In a vacuum furnace, this cylinder reflects heat inward and also carries the furnace's mouth with the crucible hanging from it.

Distances are from its rear end:
- it fits over a round step, 46.1 mm across and 6 mm high
- three M2 screws enter that step radially at 3 mm, at 75°, 195° and 315°; their heads are 0.5 mm high
- a flat mouth plate, 56 mm outside and 33 mm inside, sits at 203 mm
- inside it, a loose shield with a wire hoop measures 45.95 mm across
- outside it is a water-cooled tube of 49 mm bore, which nothing may touch

The mouth end carries 3 N, sideways when the furnace is level. Cleaning runs take the crucible to 1,000 °C. 60 a year.

This is a shield that has to bear load, so it needs more than foil. I use tantalum sheet of 0.2 mm, laser cut flat with its three screw holes and then rolled to a 46.2 mm bore. The edges meet in a butt seam, laser welded under argon over the whole length: left open, the cylinder would twist under the sideways load, and a lap inside would take 0.2 mm where the step leaves 0.05 mm.

That bore leaves 0.05 mm a side on the step, so the step centres the cylinder, and it still clears the loose shield's hoop. Outside it measures 46.6 mm. With 0.5 mm screw heads there is 0.7 mm left to the cooled tube.

The length is 203 mm, from the step's foot to the mouth plate. Sideways load gives 3 × 203 = 609 N·mm on a section modulus of π × 23.2² × 0.2 = 338 mm³, about 2 MPa. The screw holes are 2.4 mm, which lets the M2 screws find their threads after rolling.

The model, in OpenSCAD:

```openscad
// Outer shield.

$fn = 192;

POWER_ANGLE = 105;
STRUT_ANGLE = POWER_ANGLE + 180;
JACKET_AT = 114;
JACKET_L = 213;
RIM = 2.5;
SPIGOT = 2.5;
LINER_SPIGOT = 2;
COLLAR = 2;
REAR_T = RIM + SPIGOT + COLLAR + LINER_SPIGOT;
CROWN_AT = JACKET_AT + JACKET_L + 1;  // clear of the jacket, which grows 0.5 more in a bake
CAN_T = 0.2;
SHIELD_BORE = 46.2;
CAN_SCREW_HOLE = 2.4;
CAN_SCREW_H = 3;
BASE_D = 47.4;
STEP_TOP = 2;
BASE_AT = JACKET_AT + REAR_T;
SHIELD_AT = BASE_AT + STEP_TOP;
ROD_ANGLES = [for (a = [-120, 0, 120]) STRUT_ANGLE + a];
CAN_SCREW_ANGLES = [for (a = ROD_ANGLES) a + 30];
eps = 0.01;

module make_tube(d, bore, length) {
    difference() {
        cylinder(d = d, h = length);
        translate([0, 0, -eps])
            cylinder(d = bore, h = length + 2 * eps);
    }
}

module can() {
    difference() {
        make_tube(SHIELD_BORE + 2 * CAN_T, SHIELD_BORE, CROWN_AT - SHIELD_AT);
        for (a = CAN_SCREW_ANGLES)
            translate([0, 0, CAN_SCREW_H])
                rotate([0, 90, a])
                    cylinder(d = CAN_SCREW_HOLE, h = BASE_D);
    }
}

can();
```
